An air hose of 6 mm runs the length of a robot's forearm, inside a drive tube that spins round it at up to 500 rpm. Something must line the tube, so that the hose never touches what turns and a leak never reaches the gears.

- Each end sits in a socket of 45.1 mm bore, 13 mm deep. The socket floors are 1,236 mm apart.
- The spinning tube has a bore of 50 mm.
- The sockets leave a passage of 41 mm. The lining must not narrow it, since hose fittings are drawn through.
- One end is fixed to the aluminium forearm, the other is free to slide.
- Load: its own weight and the hose, between the ends.
- Damp inside; no grease; 300 a year.

A straight length of drawn tube meets all of this, so the only work is to saw it to 1,236 mm. Bare 6061 stands the damp.

The outside is 45 mm, which leaves 0.1 mm in the sockets for a bonded joint and 2.5 mm to the spinning tube. The bore is 42 mm, so the 41 mm passage stays free.

What could go wrong is sag, as nothing holds the pipe in between. With a wall of 1.5 mm it weighs 5.4 N per metre. Its middle sags by 5 × 0.0054 × 1,236⁴ / (384 × 69,000 × 48,500) = 0.05 mm, a fiftieth of the gap.

6061 also grows with heat at nearly the rate of the aluminium forearm, so the free end has little to slide.

The model, in build123d:

```python
"""Guide pipe."""

from collections import namedtuple
from build123d import *

FRONT = (1, 0, 0)
LEFT = (0, 1, 0)
UP = (0, 0, 1)
DOWN = (0, 0, -1)
Round = namedtuple("Round", "outside inside", defaults=[()])  # a turned shape: z, diameter, z, diameter, ... z


def place(frame, origin, z=UP, x=None):
    return frame * Plane(origin, x_dir=x or (LEFT if abs(Vector(z).X) > 0.99 else UP if abs(Vector(z).X) > 0.01 else FRONT), z_dir=z).location


def point(frame, *xyz):
    return (frame * Pos(*xyz)).position


SLIP = 0.04
PRESS = 0.06
PLATE = 20
SHOULDER_X = 105
SHOULDER_Z = 425
UPPER_ARM = 840
ELBOW_OFFSET = 145
FOREARM = 1340
LEAN, DIP, BEND = 32, 39, 42  # upper arm back, forearm down, flange down
BASE = Pos(0, 0, PLATE) * Rot(0, 0, 180)
ARM = place(BASE, (SHOULDER_X, 0, SHOULDER_Z), LEFT, UP) * Rot(0, 0, -LEAN)  # x along the arm, z to the left
ELBOW = Pos(point(ARM, UPPER_ARM, 0, 0)) * Rot(0, 0, 180) * Rot(0, DIP, 0)
FORE = ELBOW * Pos(0, 0, ELBOW_OFFSET)
WRIST = FORE * Pos(FOREARM, 0, 0)
HAND = WRIST * Rot(0, BEND, 0)
ROLL_AXIS, WRIST_AXIS, FLANGE_AXIS = (place(frame, (0, 0, 0), FRONT) for frame in (FORE, WRIST, HAND))  # z forward, x to the left
PIPE, PIPE_BORE = 45, 42  # lines the hollow shafts: it keeps water from the gears, and the hose from what turns
PIPE_BUSH_SEAT = 51
PIPE_BUSH = Round((-81, PIPE_BUSH_SEAT + PRESS, -76), (-81, PIPE + 3 * SLIP, -76))
PIPE_END = Round((0, PIPE, 22, 48, 37), (0, PIPE_BORE - 1, 24, PIPE + 0.1, 37))  # a hard track for the seal, with a socket for the pipe
PIPE_END_X = -140
PIPE_ENDS_AT = [ROLL_AXIS * Pos(0, 0, PIPE_BUSH.outside[0] - 3), place(WRIST_AXIS, (0, 0, PIPE_END_X), DOWN)]
PIPE_LENGTH = round((PIPE_ENDS_AT[1].position - PIPE_ENDS_AT[0].position).length) - 2 * PIPE_END.inside[2]

with BuildPart() as pipe:
    with BuildSketch():
        Circle(PIPE / 2)
        Circle(PIPE_BORE / 2, mode=Mode.SUBTRACT)
    extrude(amount=PIPE_LENGTH)

result = pipe.part
```
